Where two pieces of a robot arm meet, a cover hides the screw heads and should keep dust and splashes out of the gap.

- Datum: the end face of the socket piece, z = 0; the other piece lies toward +z.
- Seat: 120 mm across, from z = −12.4 to 0, with up to twenty countersunk heads 0.2 mm below its surface at z = −5.9.
- The other piece starts at z = 1. At some seams it turns, at up to 180°/s.
- An acetal ring, 123 mm outside and 0.8 thick, lies against that piece, from z = 0.2 to 1.
- Fitted and removed by hand, without glue.
- Welding dust, spatter, people's hands.
- 3,000 a year, five on each arm.

It must stretch over the arm, grip without glue and stand spatter, so it is moulded in silicone. The 117.5 mm bore is 2% under the seat, which holds it there. It is 12 mm wide and covers the row of screw heads. One outer edge is rounded 0.6 mm for hands.

A thin lip stands 0.9 mm above the band's edge. It would overlap the acetal ring by 0.3 mm and press it against the other piece, which needs little force to turn against.

The lip has a fault still to be cured. Stretching the bore to 120 carries the lip outward as well: its inner edge goes from 122 to about 124.4 mm, past the ring's 123. So it shields the gap but does not press the ring. The lip has to move inward by more than 1 mm in radius before the mould is cut.

The model, in build123d:

```python
"""Arm band, drawn unstretched. Its z = 0 is the edge away from the lip, which lies at z = -12.4 from the socket piece's end face; +z is the same way."""

from build123d import *

ARM, WRIST = SIZES = 0, 1
BARREL = (124, 86)
BAND_SEAT = (120, 83)
BAND_WIDTH = (12, 9)
BAND_BORE, BAND_LIP = (117.5, 81.2), 0.9  # 2% under its seat, and a lip meant to be pressed 0.3 by the acetal slide ring; as drawn it stretches past the ring
SOCKET = (108, 74)


def half_section(*corners):
    """The half section of a round piece through (diameter, z) corners; a third number chamfers that corner."""
    flat = [Vector(c[0] / 2, c[1]) for c in corners]
    points = []
    for k, corner in enumerate(corners):
        sides = (flat[k - 1], flat[(k + 1) % len(flat)]) if len(corner) > 2 else ()
        points += [flat[k] + (side - flat[k]).normalized() * corner[2] for side in sides] or [flat[k]]
    with BuildSketch(Plane.XZ) as section:
        Polygon(*[(p.X, p.Y) for p in points], align=None)
    return section.sketch


def slide_ring_sizes(j):
    return BARREL[j] - 1, SOCKET[j] + 0.3


j = ARM

outside, top, tip = BARREL[j] + 0.4, BAND_WIDTH[j], slide_ring_sizes(j)[0] - 0.2
with BuildPart() as ring:
    revolve(half_section((BAND_BORE[j], 0), (outside, 0), (outside, top), (tip, top + BAND_LIP), (tip - 0.8, top + BAND_LIP), (BAND_SEAT[j] + 0.4, top), (BAND_BORE[j], top)))
    fillet(ring.edges().filter_by(GeomType.CIRCLE).group_by(SortBy.RADIUS)[-1].sort_by(Axis.Z)[0], 0.6)

result = ring.part
```
